Background: a pair of angular contact bearings fixes a ball screw along its axis. They sit in a housing, against a shoulder. This part holds them in from the open side.

Datum: the housing's open face, on the screw's axis.

- Housing: bore 40 H7; M4 threads at 15 to each side and 21 above and below the axis.
- Bearings: the outer ring's face lies 2 mm inside the bore, give or take the rings' tolerance. Only its land between diameters 33 and 40 may be touched.
- The turning screw, 25 in diameter, passes through.
- Room: a moving nut housing comes to 9 mm from the face. A tunnel passes over, 29 above the axis and 33 to each side; the floor is 30 below.
- Axial load: up to 9,000 N, when a runaway carriage is stopped, away from the housing.
- The rings must be clamped without play. 800 a year, in grease.

Clamping without play means that the retainer must meet the rings and never the housing. Its spigot is 2.5 long and enters by 2, so the flange stands 0.5 mm off and the screws' force goes into the rings.

The spigot is 39.9 in diameter, for the 40 bore. A relief, 33 wide and 1 deep, keeps it off seals and inner ring. The 26 mm hole clears the turning screw by 0.5 all round.

Only 9 mm is free in front of the housing. The flange is 6.5 thick and ends 7 mm out, which leaves 2. Four sunk M4 heads leave 2.1 mm under them. So that 9,000 N can't lift the rings off their shoulder, each screw is tightened to 3,000 N, with about 2.2 N m: 12,000 N in all. The web under the heads then shears at 12,000 / (4 x π x 7 x 2.1) = 65 MPa. Bending is harder on the flange: two screws pull 21 from its middle, and half the ring pushes back at 11.6, so the lever is 9.4. Beside the hole, flange and spigot have a section modulus of 188 mm³ at the spigot's end, which makes 6,000 x 9.4 / 188 = 300 MPa. Normalised C45, up to 16 mm thick, yields at 340 or more, so it holds, with little to spare. C45 steel keeps so thin a flange stiff.

Spigot and flange face are milled in one set-up to be parallel, then the part is blackened. At 48 x 54 it stays inside the tunnel.

The part in FreeCAD (millimetres):

```python
"""Bearing retainer. Its spigot, toward +x, clamps the outer rings; its flange stays clear of the housing.

The origin lies on the flange's inner face, 0.5 mm outside the housing's open face; z is up.
"""

import FreeCAD as App
import Part
from FreeCAD import Vector

CLEAR = {3: 3.4, 4: 4.5, 5: 5.5, 6: 6.6, 8: 9}
SINK_D = {4: 8, 5: 10, 6: 11, 8: 15}  # for cap heads, but M8 for a button head
SINK_H = {4: 4.4, 5: 5.5, 6: 6.5, 8: 5}
LEAD_IN = 0.5  # chamfer of the shaft hole
EDGE = 0.3  # broken edges of the spigot and its relief
BEARING_D = 40
SPIGOT_IN, SPIGOT_PLAY = 2, 0.1
RETAINER_GAP = 0.5  # its flange stands off the housing by more than the rings' widths stray
SPIGOT_L = SPIGOT_IN + RETAINER_GAP
SUPPORT_TOP = 27
RELIEF_D, RELIEF_DEEP = 33, 1  # so that shoulders touch the outer rings only
SHAFT_HOLE = 26
RETAINER_T, RETAINER_W, RETAINER_R = 6.5, 48, 6
RETAINER_SCREWS = [(a * 15, b * 21) for a in (-1, 1) for b in (-1, 1)]  # y, z

PX = Vector(1, 0, 0)
NX = Vector(-1, 0, 0)


def bore(d, depth, way, point, mouth=LEAD_IN):
    """A hole with a chamfered mouth, sunk at point into a face that looks along way."""
    inward = way * -1
    cone = Part.makeCone(d / 2 + mouth, d / 2, mouth, point, inward)
    hole = Part.makeCylinder(d / 2, depth - mouth, point + inward * mouth, inward)
    return cone.fuse(hole)


def counterbore(d, depth, way, point, sink=None):
    """A screw hole with a sunk head, at point on a face that looks along way."""
    sink = sink or SINK_H[d]
    inward = way * -1
    hole = Part.makeCylinder(CLEAR[d] / 2, depth, point, inward)
    head = Part.makeCylinder(SINK_D[d] / 2, sink, point, inward)
    return hole.fuse(head)


spigot = Part.makeCylinder((BEARING_D - SPIGOT_PLAY) / 2, SPIGOT_L, Vector(0, 0, 0), PX)
spigot = spigot.makeChamfer(EDGE, [e for e in spigot.Edges if e.CenterOfMass.x > SPIGOT_L - 1e-3])

flange = Part.makeBox(RETAINER_T, RETAINER_W, 2 * SUPPORT_TOP, Vector(-RETAINER_T, -RETAINER_W / 2, -SUPPORT_TOP))
flange = flange.makeFillet(RETAINER_R, [e for e in flange.Edges if e.BoundBox.XLength > RETAINER_T / 2])

retainer = flange.fuse(spigot).removeSplitter()
retainer = retainer.cut(bore(RELIEF_D, RELIEF_DEEP, PX, Vector(SPIGOT_L, 0, 0), EDGE))
retainer = retainer.cut(bore(SHAFT_HOLE, RETAINER_T + SPIGOT_L, NX, Vector(-RETAINER_T, 0, 0)))
for y, z in RETAINER_SCREWS:
    retainer = retainer.cut(counterbore(4, RETAINER_T, NX, Vector(-RETAINER_T, y, z)))

result = retainer.removeSplitter()
Part.show(result)
```
